We need the driven pulley and input shaft of a small belt axis, 1,000 a year. Take the belt's mid-plane as zero.

The belt is 12 mm wide with round teeth at 2 mm pitch; its land lies 0.254 mm inside the pitch line, and the teeth are 0.71 mm deep. One turn must feed 52 mm. Loose side flanges, 2 mm thick with a 12.05 mm bore, sit at 6.5 mm on both sides. Bearings of 12 mm bore and 8 mm width follow at 8.5 mm. On one side a clamping hub with an 8 mm bore grips from 22 to 33 mm; on the other, nothing may reach beyond 17.9 mm.

Torque is 0.5 N m at up to 1,730 rpm, with up to 190 N of belt pull. The teeth must run true to the bearings. Expect paper dust and no oil.

A feed of 52 mm at 2 mm pitch means 26 teeth and a pitch diameter of 16.55 mm, so the outside is 16.04 mm. The grooves are 0.76 mm deep, 0.05 mm more than the belt's teeth, with tips rounded to 0.15 mm to spare the belt.

The root is then 14.5 mm across. A separate toothed rim on a 12 mm shaft would have a wall of 1.25 mm, so I make teeth and shaft in one piece. It is turned from 303 stainless, which cuts freely and needs no coating in the grooves, and then hobbed. Centre holes at both ends let the journals be ground true to the teeth.

The journals are 12.01 mm for a light press in the bearings. A relief 1 mm wide beside the teeth gives the grinding wheel room to run out. The 8 mm input end sees only 16 x 500 / (π x 8³) = 5 MPa in torsion.

The part in FreeCAD (millimetres):

```python
"""Drive pulley."""

import math
import FreeCAD as App
import Part
from FreeCAD import Vector

TEETH = 26
PULLEY_D, PULLEY_W = 16.04, 13
GROOVE_DEPTH, GROOVE_R, GROOVE_FLANK, TIP_R = 0.76, 0.52, 24, 0.15  # the belt's own round groove: its flanks lie along the tooth's, 0.02 clear
JOURNAL_D, RELIEF_D, RELIEF_W = 12.01, 11.6, 1  # 12 k5, drawn with its mean grip in the bearing's bore
SHAFT_END, SHAFT_CHAMFER = 17.5, 1
CENTRE_D = 2.5  # centre holes, 60 degrees
INPUT_D, INPUT_END, INPUT_CHAMFER = 8, 33, 0.5  # 8 h7 for a clamping hub
EDGE_R = 0.5


def turned(outline):
    """A solid of revolution about z from its (radius, height) outline."""
    points = [Vector(u, 0, z) for u, z in outline]
    profile = Part.Face(Part.makePolygon(points + points[:1]))
    return profile.revolve(Vector(0, 0, 0), Vector(0, 0, 1), 360)


def pulley_section():
    """Round-bottomed grooves, with the tips between them rounded off."""
    outer, root, flank = PULLEY_D / 2, PULLEY_D / 2 - GROOVE_DEPTH, math.radians(GROOVE_FLANK)
    along = Vector(math.cos(flank), math.sin(flank), 0)
    normal = Vector(-math.sin(flank), math.cos(flank), 0)  # from the groove into the tooth
    foot = Vector(root + GROOVE_R, 0, 0) + normal * GROOVE_R

    # the tip's rounding touches the flank and the outer circle
    offset = foot.dot(normal) + TIP_R
    centre = normal * offset + along * math.sqrt((outer - TIP_R) ** 2 - offset ** 2)
    outward = centre * (1 / centre.Length)
    mouth = centre - normal * TIP_R
    tip = centre + (outward - normal).normalize() * TIP_R
    land = outward * outer

    def across(p):
        return Vector(p.x, -p.y, 0)

    def on_rim(angle):
        return Vector(outer * math.cos(angle), outer * math.sin(angle), 0)

    pitch = 2 * math.pi / TEETH
    next_land = on_rim(pitch - math.atan2(land.y, land.x))
    groove = [
        Part.Arc(across(land), across(tip), across(mouth)).toShape(),
        Part.LineSegment(across(mouth), across(foot)).toShape(),
        Part.Arc(across(foot), Vector(root, 0, 0), foot).toShape(),
        Part.LineSegment(foot, mouth).toShape(),
        Part.Arc(mouth, tip, land).toShape(),
        Part.Arc(land, on_rim(pitch / 2), next_land).toShape(),
    ]
    edges = [e.rotated(Vector(0, 0, 0), Vector(0, 0, 1), i * 360 / TEETH) for i in range(TEETH) for e in groove]
    return Part.Face(Part.Wire(edges))


def pulley(end_outline):
    """A toothed pulley on its shaft, along z; end_outline finishes the upper end from the journal inward."""
    r, face = JOURNAL_D / 2, PULLEY_W / 2
    journal = [(RELIEF_D / 2, face + RELIEF_W), (r, face + RELIEF_W), (r, SHAFT_END - SHAFT_CHAMFER), (r - SHAFT_CHAMFER, SHAFT_END)]
    shaft = turned([*[(u, -z) for u, z in reversed(journal + centre_hole(SHAFT_END))], *journal, *end_outline])
    teeth = pulley_section().translated(Vector(0, 0, -face)).extrude(Vector(0, 0, PULLEY_W))
    return shaft.fuse(teeth).removeSplitter()


def centre_hole(z):
    return [(CENTRE_D / 2, z), (0, z - CENTRE_D / 2 / math.tan(math.radians(30)))]


r = INPUT_D / 2

result = pulley([(r + EDGE_R, SHAFT_END), (r, SHAFT_END + EDGE_R), (r, INPUT_END - INPUT_CHAMFER), (r - INPUT_CHAMFER, INPUT_END), *centre_hole(INPUT_END)])
Part.show(result)
```
